This frame holds a potato cutter's crossed blades and is sold with them as a spare; new machines take 1,500 a year. Datum is the cutting window's middle, level with the table's seat. Sixteen blades, 92 × 10 × 0.8 mm, stand eight each way at 9.5 mm pitch, edges up at 18 mm. An 83 mm square pusher comes down to 8 mm. The seat runs from 47.9 mm behind to 51.9 mm ahead, is 100.8 mm wide and has a 90 mm square opening. Behind it the table steps up to 15.6 mm, 46.8 mm wide and ending at 66.4 mm, except for a 16.8 mm wide pocket at seat level round an M6 thread at 56.5 mm. Two pointed screws come from the front, 28.5 mm either side, sloping down at 40 degrees to points at 48.5 mm ahead and 3 mm up. Cutting presses with 900 N; it is washed daily.

Thirty-two blade ends have to be held without gaps where juice can sit. I pressure die cast the frame in A380 aluminium round the crossed blades, which buries 3.5 mm of each end. The repeat trade in spares helps to pay for the die.

The window is 85 mm square at its waist, 14 mm up, and opens by 1.5 degrees both ways. The die can part there, and the pusher has 1 mm each side. The body is 99 × 100 mm and 20 mm high, 0.4 mm clear of its seat all round.

A 4 mm tongue reaches back over the screw hole. Clamped on its own it would bend, so a pillar 16 mm wide runs from it down to the seat's level and takes the screw's load, while the tongue stays 0.4 mm clear of the step. The pillar is cored in the die, which leaves only the tongue to drill for the screw. Two 5 mm dimples in the front take the pointed screws and locate the grid.

The model, in FreeCAD:

```python
"""Grid frame."""

import FreeCAD as App
import Part
from FreeCAD import Vector
from math import cos, pi, radians, sin, tan

PITCH = 9.5
BLADE_COUNT = 8
WINDOW, WINDOW_R, WINDOW_WAIST = 85, 1.5, 14
BLADE_PLACES = [PITCH * (k - (BLADE_COUNT - 1) / 2) for k in range(BLADE_COUNT)]
BLADE_T, BLADE_H, BLADE_BEVEL = 0.8, 10, 7
BLADE_L = 92  # the ends are cast into the frame, and the grid is exchanged as one spare
FRAME_REAR, FRAME_FRONT, FRAME_W, FRAME_H, FRAME_R, FRAME_DRAFT = -47.5, 51.5, 100, 20, 6, 1.5
RIM_R = 1
TONGUE_END, TONGUE_W, TONGUE_Z, TONGUE_SCREW_X, TONGUE_HOLE = -66, 46, 16, -56.5, 7
PILLAR_W, PILLAR_CORE, CORE_DRAFT, ROOT_R = 16, 7.4, 2.5, 0.6  # a cored pillar under the tongue takes the screw's load down to the frame's seat
PUSHER_H = 18
JAM_Y, JAM_RISE, JAM_TIP = 3 * PITCH, 40, (48.5, 3)
DIMPLE_D = 5
BOSS_Z = 26
BLADE_Z = BOSS_Z - PUSHER_H  # the fingers then reach the blades' backs, and have pushed the chips out
JAM_AXES = [
    App.Placement(Vector(JAM_TIP[0], y, JAM_TIP[1]), App.Rotation(Vector(0, 1, 0), 90 - JAM_RISE))
    for y in (-JAM_Y, JAM_Y)
]


def drill_point(across, length):
    """A round that stands on a 118 degree point."""
    cone = across / 2 / tan(radians(59))
    profile = Part.makePolygon([
        Vector(0, 0, 0),
        Vector(across / 2, 0, cone),
        Vector(across / 2, 0, length),
        Vector(0, 0, length),
        Vector(0, 0, 0),
    ])
    return Part.Face(profile).revolve(Vector(0, 0, 0), Vector(0, 0, 1), 360)


def rounded_plan(x, length, width, radius):
    """Corners, counterclockwise: centre x, centre y, radius, start angle, end angle."""
    dx, dy = length / 2 - radius, width / 2 - radius
    return [
        (x + dx, -dy, radius, -90, 0),
        (x + dx, dy, radius, 0, 90),
        (x - dx, dy, radius, 90, 180),
        (x - dx, -dy, radius, 180, 270),
    ]


def frame_plan():
    return rounded_plan((FRAME_REAR + FRAME_FRONT) / 2, FRAME_FRONT - FRAME_REAR, FRAME_W, FRAME_R)


def tongue_plan():
    return rounded_plan(FRAME_REAR, 2 * (FRAME_REAR - TONGUE_END), TONGUE_W, FRAME_R)


def plan_point(corner, angle, inset, z):
    """A point that lies inward of a corner's arc by the inset."""
    x, y, radius = corner[:3]
    reach = radius - inset
    return Vector(x + reach * cos(radians(angle)), y + reach * sin(radians(angle)), z)


def plan_face(corners, inset, z):
    edges = []
    for corner, following in zip(corners, corners[1:] + corners[:1]):
        start, end = corner[3:]
        edges.append(Part.Arc(
            plan_point(corner, start, inset, z),
            plan_point(corner, (start + end) / 2, inset, z),
            plan_point(corner, end, inset, z),
        ).toShape())
        edges.append(Part.makeLine(
            plan_point(corner, end, inset, z),
            plan_point(following, following[3], inset, z),
        ))
    return Part.Face(Part.Wire(edges))


def drafted(corners, z, rise, draft):
    """A plan raised from z, with walls that lean inward by the draft angle."""
    inset = abs(rise) * tan(radians(draft))
    faces = [plan_face(corners, 0, z), plan_face(corners, inset, z + rise)]
    for corner, following in zip(corners, corners[1:] + corners[:1]):
        x, y, radius, start, end = corner
        side = Part.makeLine(
            plan_point(corner, start, 0, z),
            plan_point(corner, start, inset, z + rise),
        )
        faces.append(side.revolve(Vector(x, y, 0), Vector(0, 0, 1), end - start))
        faces.append(Part.Face(Part.makePolygon([
            plan_point(corner, end, 0, z),
            plan_point(following, following[3], 0, z),
            plan_point(following, following[3], inset, z + rise),
            plan_point(corner, end, inset, z + rise),
            plan_point(corner, end, 0, z),
        ])))
    return Part.makeSolid(Part.Shell(faces))


def rim_section(corner, angle, depth):
    """An upright section through the upper frame's drafted wall and rounded rim."""
    draft = radians(FRAME_DRAFT)
    rim_z = FRAME_H - RIM_R
    inset = (rim_z - TONGUE_Z) * tan(draft) + RIM_R / cos(draft)
    middle = (pi / 2 + draft) / 2
    foot = plan_point(corner, angle, 0, TONGUE_Z)
    wall_end = plan_point(corner, angle, inset - RIM_R * cos(draft), rim_z + RIM_R * sin(draft))
    rim_middle = plan_point(corner, angle, inset - RIM_R * cos(middle), rim_z + RIM_R * sin(middle))
    rim_end = plan_point(corner, angle, inset, FRAME_H)
    inner_top = plan_point(corner, angle, depth, FRAME_H)
    inner_foot = plan_point(corner, angle, depth, TONGUE_Z)
    return Part.Face(Part.Wire([
        Part.makeLine(foot, wall_end),
        Part.Arc(wall_end, rim_middle, rim_end).toShape(),
        Part.makeLine(rim_end, inner_top),
        Part.makeLine(inner_top, inner_foot),
        Part.makeLine(inner_foot, foot),
    ]))


def upper_frame():
    """The frame's top with the tongue, drafted and rounded along the rim."""
    outer, tongue = frame_plan(), tongue_plan()
    plan = (
        outer[:3]
        + [(FRAME_REAR, TONGUE_W / 2, 0, 180, 90)]
        + tongue[2:]
        + [(FRAME_REAR, -TONGUE_W / 2, 0, 270, 180)]
        + outer[3:]
    )
    height = FRAME_H - TONGUE_Z
    pieces = [
        Part.makeBox(
            FRAME_FRONT - FRAME_REAR - 2 * FRAME_R, FRAME_W - 2 * FRAME_R, height,
            Vector(FRAME_REAR + FRAME_R, FRAME_R - FRAME_W / 2, TONGUE_Z),
        ),
        Part.makeBox(
            FRAME_REAR - TONGUE_END, TONGUE_W - 2 * FRAME_R, height,
            Vector(TONGUE_END + FRAME_R, FRAME_R - TONGUE_W / 2, TONGUE_Z),
        ),
    ]
    for corner, following in zip(plan, plan[1:] + plan[:1]):
        x, y, radius, start, end = corner
        depth = radius or 1.5 * FRAME_R  # the inner corners reach into both boxes
        section = rim_section(corner, min(start, end), depth)
        pieces.append(section.revolve(Vector(x, y, 0), Vector(0, 0, 1), abs(end - start)))
        run = plan_point(following, following[3], 0, 0) - plan_point(corner, end, 0, 0)
        pieces.append(rim_section(corner, end, FRAME_R).extrude(run))
    return pieces[0].multiFuse(pieces[1:]).removeSplitter()


def blade_strip():
    """An upright blade along x, with its edge toward +z."""
    bevel = BLADE_T / 2 / tan(radians(BLADE_BEVEL))
    x = -BLADE_L / 2
    profile = Part.makePolygon([
        Vector(x, -BLADE_T / 2, 0),
        Vector(x, BLADE_T / 2, 0),
        Vector(x, BLADE_T / 2, BLADE_H - bevel),
        Vector(x, 0, BLADE_H),
        Vector(x, -BLADE_T / 2, BLADE_H - bevel),
        Vector(x, -BLADE_T / 2, 0),
    ])
    return Part.Face(profile).extrude(Vector(BLADE_L, 0, 0))


def frame_casting():
    frame = upper_frame()

    slot = [
        (FRAME_REAR, 0, PILLAR_W / 2, -90, 90),
        (TONGUE_SCREW_X, 0, PILLAR_W / 2, 90, 270),
    ]
    pillar = drafted(slot, TONGUE_Z, -TONGUE_Z, FRAME_DRAFT)
    core = Part.makeCone(
        PILLAR_CORE / 2 + TONGUE_Z * tan(radians(CORE_DRAFT)),
        PILLAR_CORE / 2,
        TONGUE_Z,
        Vector(TONGUE_SCREW_X, 0, 0),
    )
    frame = frame.fuse(pillar).removeSplitter().cut(core)
    pillar_root = [
        e for e in frame.Edges
        if all(abs(v.Z - TONGUE_Z) < 1e-4 and abs(v.Y) < PILLAR_W / 2 + 1 for v in e.Vertexes)
    ]
    frame = frame.makeFillet(ROOT_R, pillar_root)

    frame = frame.fuse(drafted(frame_plan(), TONGUE_Z, -TONGUE_Z, FRAME_DRAFT)).removeSplitter()
    opening = rounded_plan(0, WINDOW, WINDOW, WINDOW_R)
    window = drafted(opening, WINDOW_WAIST, FRAME_H, -FRAME_DRAFT).fuse(
        drafted(opening, WINDOW_WAIST, -FRAME_H, -FRAME_DRAFT)
    )
    frame = frame.cut(window)

    for y in BLADE_PLACES:
        blade = blade_strip().translated(Vector(0, y, BLADE_Z))
        frame = frame.cut(blade).cut(blade.rotated(Vector(0, 0, 0), Vector(0, 0, 1), 90))
    return frame


frame = frame_casting().cut(
    Part.makeCylinder(TONGUE_HOLE / 2, FRAME_H + 1, Vector(TONGUE_SCREW_X, 0, 0))
)
for axis in JAM_AXES:
    dimple = drill_point(DIMPLE_D, 10)
    dimple.Placement = axis
    frame = frame.cut(dimple)

result = frame.removeSplitter()
Part.show(result)
```
